We need the front cross member of a patrol robot's welded aluminium base, three a year. Measure from the robot's centreline and from the mid-height of the two base rails.

- The rails are 40 mm square tubes, with inner faces at ±145 mm.
- A 3 mm floor lies on top at +20 mm. A 10 mm castor plate lies underneath at -20 mm.
- Each front castor stands at ±130 mm and pushes up with as much as 620 N.
- The battery drawer, about 50 kg, is locked here by two M5 × 20 screws from above at ±100 mm. They pass through 15 mm of tray, guide and floor before they reach your part. Braking pulls on them with about 130 N.

The screws come out at every battery change, and nobody can get a nut in from below.

The member has to fill a 290 mm gap, stand 40 mm high and hold two M5 threads that can only be reached from above. A length of 40 × 40 × 5 box section in 6061-T6 does all three. It welds to the aluminium rails, floor and castor plate, and needs only two square saw cuts and two holes.

The thread sets the wall. The screws arrive with 5 mm to spare, and a 5 mm wall uses all of it: six turns at 0.8 mm pitch. Only the upper wall is drilled and tapped, at ±100 mm.

Bending hardly matters. Each castor stands 15 mm from a rail's inner face, so 620 N makes 9.3 N m. At the drilled holes the section modulus is about 6,300 mm³, which makes 1.5 MPa.

CAD program (CadQuery, mm):

```python
"""Front tube, drawn with its length along z and its upper wall toward +y. z = 0 is the robot's centreline, y = 0 the rails' mid-height."""

import cadquery as cq

TUBE, TUBE_WALL = 40, 5
HALF = TUBE / 2
RAIL_X = 165
GUIDE_X = 100
start = HALF - RAIL_X
end = RAIL_X - HALF
drilled = (-GUIDE_X, GUIDE_X)
d = 5

bore = TUBE - 2 * TUBE_WALL

tube = (
    cq.Workplane("XY", origin=(0, 0, start))
    .rect(TUBE, TUBE)
    .extrude(end - start)
    .edges("|Z")
    .fillet(TUBE_WALL)
    .cut(cq.Workplane("XY", origin=(0, 0, start)).rect(bore, bore).extrude(end - start))
)

# the holes go through the upper wall only
holes = cq.Workplane("XZ").pushPoints([(0, z) for z in drilled]).circle(d / 2).extrude(-TUBE)

result = tube.cut(holes)
```
